This piece closes and shields the underside of an optical transceiver. Sizes in mm from tip (y), centre (x) and seam (z).

- Cage: takes a plug 18.35 wide, underside z -4.25 to y 52.5; latch flaps enter both sides behind y 33.8.
- Release arms in both sides: 0.4 x 3.8, centred on z 0, with tips 1.2 high from y 29.6. They draw back 2.4 against springs 2 across, at x ±6.85, z 0.9, y 56 to 65.
- Housing above: hooks outside x 8.35, y 7.7 to 10.7, catching at z -3.1; a 0.65 tongue reaching z -1 round the inside; conductive gasket beads outside the tongue, standing 0.15 proud of the seam.
- Board: z -2 to -1, 16.4 wide; guard its contacts from y 1.7.
- Heat pad below it: 9 x 7 x 1, y 29, squeezed 20%.
- Label: 15.5 x 30 x 0.1 at y 27.8.
- Two M2 x 10 screws at x ±6, y 68.5, heads 3.5 x 0.6, ends at z 5.
- Lower half-seats: 4 x 1 conductive O-ring, y 61.4 to 62.4, on the anchor's 4 mm spigot, squeezed to 5.6 across; 6.6 square anchor flange, y 62.4 to 63.9, taking 90 N of cord pull; its 5.3 neck, to y 65.8; 6 mm crimp sleeve from y 66.2; 8.2 boot collar, y 69.7 to 71.2; 7.2 boot behind it.
- Yearly need: 100,000.

Heat, shielding and half the cord's pull pass through this piece, so it is metal: die-cast zinc, nickel plated, with slides for the side grooves and latch pockets.

A pedestal rises to z -2.8, 0.8 mm under the board, and squeezes the 1 mm pad by 20%. Over the label's recess, the floor around it is 0.65 mm thick. The label lies in a recess 0.15 mm deep, so its 0.1 mm stays below the sliding face.

A rebate takes the housing's tongue with 0.1 mm of play and leaves the same under the board. In front, a lip 14 mm wide and 0.65 mm thick guards the contacts, with a bevelled edge to lead into the cage.

Notches at the tip leave two toes that come tight on the housing's hooks as the cover swings shut. Behind y 62.8 the underside steps down to z -5.75. That gives depth for 3.9 mm counterbores, which hide the screw heads.

CAD program (CadQuery, mm):

```python
"""Cover. The label half of the shell."""

from math import radians, tan
import cadquery as cq

HALF_W, HALF_H = 18.35 / 2, 8.5 / 2
STOP_Y = 4.2
LATCH_Y = STOP_Y + 29.6
CARD_W, CARD_Y, CARD_Z = 16.4, STOP_Y - 2.5, 2.25 - HALF_H
LENGTH, FRONT_Y, EDGE_R, LEAD_IN = 72.4, 7.7, 0.3, 0.3
LIP_W, LIP_T, STEP_Y, STEP_Z = 14, 0.65, 62.8, -5.75
HOOK_X, HOOK_Y, CATCH_Y, BEAK_Y, BEAK_Z = 8.35, 9, 10.1, 10.7, -3.1
SCREW_X = 6
SCREW_Y = 68.5
SEAT_D = 3.9
SEAT_Z = -5
CLEARANCE_D = 2.3
LABEL_W = 15.5
LABEL_L = 30
LABEL_Y = 27.8
LABEL_SINK = 0.15
ROOM_Z = 3.45
ROOM = [(7.3, 9), (7.3, 26), (5.7, 28.2), (5.7, 46), (3.8, 49), (3.8, 60.3)]  # half of the inside
TONGUE_W, PLAY, CARD_GAP, TRACKS_W = 0.65, 0.1, 0.3, 14  # overlap at the seam, and room under the board's tracks
DRAFT, CORE_DRAFT = 1, 2
STROKE = 2.4
STRIP = 0.4
BEND_R = 0.4
SLIDE_GAP = 0.2
GROOVE_D, POCKET_D, POCKET_END, SHOULDER_BEVEL = 0.6, 1.55, 43.5, 0.3
TIP_Y = 29.6
RAMP_H = 1.2
ARM_H = 3.8
GROOVE_H = ARM_H + 2 * SLIDE_GAP
LUG_Y = 56
LUG_ROOT = LUG_Y - STRIP - BEND_R
SPRING_X = 6.85
SPRING_Z = 0.9
SPRING_D = 2
SPRING_L = 9
BOOT_D = 7.2
COLLAR_D, COLLAR_Y, COLLAR_L = 8.2, 69.7, 1.5  # the boot's collar
FLANGE_W, FLANGE_Y, FLANGE_L, NECK_D, NECK_END = 6.6, 62.4, 1.5, 5.3, 65.8  # anchor
RING_BORE = 4
RING_SEAT = 5.6
RING_Y = 61
BARB_D = 5
SLEEVE_T = 0.5
PAD_W = 9
PAD_L = 7
PAD_Y = 29
PAD_GAP = 0.8


def block(x0, x1, y0, y1, z0, z1):
    """A box, given by its limits."""
    return cq.Workplane().box(x1 - x0, y1 - y0, z1 - z0, centered=False).translate((x0, y0, z0))


def both_sides(half):
    return half + [(-x, y) for x, y in reversed(half)]


def tapered(plan, start, end, draft):
    """A prism on a plan, from one height up or down to another, that narrows by the draft on its way."""
    prism = plan.extrude(abs(end - start), taper=draft)
    if end < start:
        prism = prism.mirror("XY")
    return prism.translate((0, 0, start))


def room_plan():
    plan = cq.Wire.makePolygon([cq.Vector(x, y, 0) for x, y in both_sides(ROOM)], close=True)
    plan = plan.fillet2D(2, [v for v in plan.Vertices() if ROOM[0][1] + 1 < v.Y < ROOM[-1][1] - 1])
    plan = plan.fillet2D(1, [v for v in plan.Vertices() if not ROOM[0][1] + 1 < v.Y < ROOM[-1][1] - 1])
    return cq.Workplane(obj=plan).toPending()


def side_cuts():
    """What the die's slides cut into the sides of the cover."""
    # groove for the arm
    cuts = block(HALF_W - GROOVE_D, HALF_W, LATCH_Y, LENGTH + 1, -GROOVE_H / 2, 0)
    # pocket for the cage's flap, and the ramp's slot in the latch shoulder
    cuts = cuts.union(block(HALF_W - POCKET_D, HALF_W, LATCH_Y, POCKET_END, -GROOVE_H / 2, 0))
    cuts = cuts.union(
        block(HALF_W - POCKET_D, HALF_W, TIP_Y - 2 * SLIDE_GAP, LATCH_Y, -RAMP_H / 2 - SLIDE_GAP, 0)
    )
    # a lifted flap rides off over this bevel
    bevel = (
        cq.Workplane()
        .polyline([(HALF_W, LATCH_Y - SHOULDER_BEVEL), (HALF_W, LATCH_Y), (HALF_W - SHOULDER_BEVEL, LATCH_Y)])
        .close()
        .extrude(-GROOVE_H / 2)
    )
    return cuts.union(bevel).mirror("YZ", union=True)


def room():
    """The room in the cover, with a pedestal that presses the thermal pad under the dies."""
    pad = cq.Sketch().rect(PAD_W, PAD_L).vertices().fillet(0.6)
    pedestal = cq.Workplane("XY", origin=(0, PAD_Y, 0)).placeSketch(pad)
    return (
        tapered(room_plan(), 0, -ROOM_Z, CORE_DRAFT)
        .cut(tapered(pedestal, -ROOM_Z, CARD_Z - PAD_GAP, CORE_DRAFT))
        .faces("<Z")
        .edges()
        .fillet(0.3)
    )


def inside_cuts():
    """What the die's core leaves open in the cover: the room, and the seats of springs, anchor and boot."""
    # spring pocket, and the slot for the lug; the housing takes all but 0.1 of the spring's depth
    spring_r = SPRING_D / 2 + PLAY
    floor = SPRING_Z - spring_r
    cuts = (
        block(SPRING_X - spring_r, SPRING_X + spring_r, LUG_ROOT, LUG_Y + SPRING_L, floor, 0)
        .union(block(SPRING_X, HALF_W, LUG_ROOT, LUG_Y + STROKE + 2 * SLIDE_GAP, floor, 0))
        .mirror("YZ", union=True)
    )
    # for the anchor's flange
    slot = cq.Workplane("XY", origin=(0, FLANGE_Y + FLANGE_L / 2, 0)).rect(FLANGE_W + 3 * PLAY, FLANGE_L + 2 * PLAY)
    # round seats of the anchor's spigot, O-ring and neck, the sleeve and the boot
    spigot_r = RING_BORE / 2 + PLAY
    neck_r = NECK_D / 2 + PLAY / 2
    sleeve_r = BARB_D / 2 + SLEEVE_T + 3 * PLAY
    collar_r = COLLAR_D / 2 + PLAY
    seats = (
        cq.Workplane()
        .polyline(
            [
                (0, ROOM[-1][1] - 1),
                (spigot_r, ROOM[-1][1] - 1),
                (spigot_r, RING_Y),
                (RING_SEAT / 2, RING_Y),
                (RING_SEAT / 2, FLANGE_Y),
                (neck_r, FLANGE_Y),
                (neck_r, NECK_END - 2 * PLAY),
                (sleeve_r, NECK_END - 2 * PLAY),
                (sleeve_r, COLLAR_Y - PLAY),
                (collar_r, COLLAR_Y - PLAY),
                (collar_r, COLLAR_Y + COLLAR_L),
                (BOOT_D / 2, COLLAR_Y + COLLAR_L),
                (BOOT_D / 2, LENGTH + 1),
                (0, LENGTH + 1),
            ]
        )
        .close()
        .revolve(360, (0, 0, 0), (0, 1, 0))
    )
    return cuts.union(room()).union(tapered(slot, 0, -FLANGE_W / 2 - PLAY, DRAFT)).union(seats)


def shell_blank(profile):
    """A shell half before it is hollowed: its side view at full width, with the long outer edges rounded."""
    return (
        cq.Workplane("YZ")
        .polyline(profile)
        .close()
        .extrude(HALF_W, both=True)
        .edges("|Y")
        .edges("not >Z")
        .fillet(EDGE_R)
    )


def lean(depth):
    return abs(depth) * tan(radians(DRAFT))


def hook_notches():
    """Room for the housing's hooks in the cover. What stays behind each hook's post is a toe, which comes tight on the hook's beak as the cover is swung shut."""
    inner = HOOK_X - PLAY
    heel = (  # the heel on which it rocks
        cq.Workplane("YZ", origin=(inner, 0, 0))
        .polyline([(HOOK_Y, 0), (HOOK_Y, -PLAY), (CATCH_Y, 0)])
        .close()
        .extrude(HALF_W - inner)
    )
    return (
        block(inner, HALF_W, FRONT_Y, HOOK_Y + 1.5 * PLAY, -HALF_H, 0)
        .union(block(inner, HALF_W, FRONT_Y, BEAK_Y + 1.5 * PLAY, -HALF_H, BEAK_Z))
        .union(heel)
        .mirror("YZ", union=True)
    )


ledge = CARD_Z - PLAY
cover = shell_blank(
    [(FRONT_Y, 0), (FRONT_Y, -HALF_H), (STEP_Y, -HALF_H), (STEP_Y, STEP_Z), (LENGTH - lean(STEP_Z), STEP_Z), (LENGTH, 0)]
)

# lip that guards the contacts
lip = block(-LIP_W / 2, LIP_W / 2, CARD_Y, FRONT_Y + 1, -HALF_H, LIP_T - HALF_H).edges("|Z").fillet(0.4)
# its lead-in
lead_in = (
    cq.Workplane("YZ")
    .polyline([(CARD_Y, LEAD_IN - HALF_H), (CARD_Y, -HALF_H), (CARD_Y + 2 * LEAD_IN, -HALF_H)])
    .close()
    .extrude(LIP_W / 2, both=True)
)
cover = cover.union(lip).cut(lead_in)

# rebate for the tongue and the board, open in front
card_x = CARD_W / 2 + PLAY
rebate = room_plan().offset2D(TONGUE_W + PLAY).extrude(ledge)
cover = cover.cut(rebate.union(block(-card_x, card_x, FRONT_Y, BEAK_Y, ledge, 0)))

# room under the board's tracks
tracks_z = ledge + PLAY - CARD_GAP
tracks = block(-TRACKS_W / 2, TRACKS_W / 2, FRONT_Y, ROOM[0][1] + 1, tracks_z, ledge)
cover = cover.cut(tracks.union(block(-card_x, card_x, FRONT_Y, HOOK_Y, tracks_z, ledge)))

cover = cover.cut(inside_cuts()).cut(side_cuts()).cut(hook_notches())

# recess for the label
label = (
    cq.Workplane("XY", origin=(0, LABEL_Y, -HALF_H))
    .rect(LABEL_W + 0.5, LABEL_L + 0.5)
    .extrude(LABEL_SINK)
    .edges("|Z")
    .fillet(1)
)
cover = cover.cut(label)

# counterbores and cored holes for the screws
screws = [(SCREW_X, SCREW_Y), (-SCREW_X, SCREW_Y)]
counterbores = cq.Workplane().pushPoints(screws).circle(SEAT_D / 2)
holes = cq.Workplane().pushPoints(screws).circle(CLEARANCE_D / 2 + lean(SEAT_Z))
cover = cover.cut(tapered(counterbores, STEP_Z, SEAT_Z, CORE_DRAFT)).cut(tapered(holes, 0, SEAT_Z, DRAFT))

result = cover
```
